The beam under the lifting handle of an underwater robot. Datum: the middle of its underside; x forward, y across.

- It rests on two straps with flat tops, 10 mm thick, at x = ±147. Each has M5 threads 12 mm deep at y = ±36.
- The handle stands on top: 132 × 24 mm, with M6 screws at x = ±50 that reach 9.5 mm below its feet.
- A foam float covers the beam. Its channel is 10 mm high and 50 mm wide, and widens to 128 mm from x = 134 to 160 at both ends.
- Load: 270 N upward on the handle, the whole vehicle with its tool.
- Sea water.
- 40 a year.

With only 10 mm of height under the float, the beam is 9.53 mm plate. That is also just what the handle's M6 screws need for their 9.5 mm of thread, so no nuts are wanted underneath.

Each handle screw pulls with 135 N, 97 mm from the nearer strap, which bends the beam by 13,100 N mm. At the screw holes 26 mm of the 32 mm width is left: 13,100 × 6/(26 × 9.53²) = 33 MPa. 6061-T6 yields at about 276, so there is ample room for a jerk when lifting.

The ends widen to 92 mm to reach the straps' threads, with 14 mm radii where they leave the beam, so the piece is a plain I in plan and is milled from plate in one setting. Its four M5 screws are countersunk, because raised heads would touch the float. Anodising protects it from the sea, but not where the stainless steel screws scrape it through, in the handle's threads and the countersinks. There the aluminium would corrode against the steel, so all six screws go in with isolating paste.

The part in CadQuery (millimetres):

```python
"""Spine."""

import cadquery as cq

SADDLE_X = 147
SPINE_T = 9.53
SPINE_SCREW_Y = 36
HANDLE_PITCH = 100
CLEARANCE = {2: 2.4, 2.5: 2.9, 3: 3.4, 4: 4.5, 5: 5.5, 6: 6.6}

web = cq.Workplane("XY").rect(2 * SADDLE_X, 32).extrude(SPINE_T)

part = (
    cq.Workplane("XY")
    .rarray(2 * SADDLE_X, 1, 2, 1)
    .rect(22, 2 * (SPINE_SCREW_Y + 10))
    .extrude(SPINE_T)
    .edges("|Z")
    .fillet(6)
    .union(web)
)
part = (
    part.edges("|Z")
    .edges(cq.selectors.BoxSelector((-SADDLE_X + 10, -17, -1), (SADDLE_X - 10, 17, SPINE_T + 1)))
    .fillet(14)
)

# Clearance holes for ISO 10642 heads.
part = (
    part.faces(">Z")
    .workplane(origin=(0, 0, SPINE_T))
    .rarray(2 * SADDLE_X, 2 * SPINE_SCREW_Y, 2, 2)
    .cskHole(CLEARANCE[5], 2 * 1.12 * 5, 90)
)

result = (
    part.faces(">Z")
    .workplane(origin=(0, 0, SPINE_T))
    .rarray(HANDLE_PITCH, 1, 2, 1)
    .hole(6)
)
```
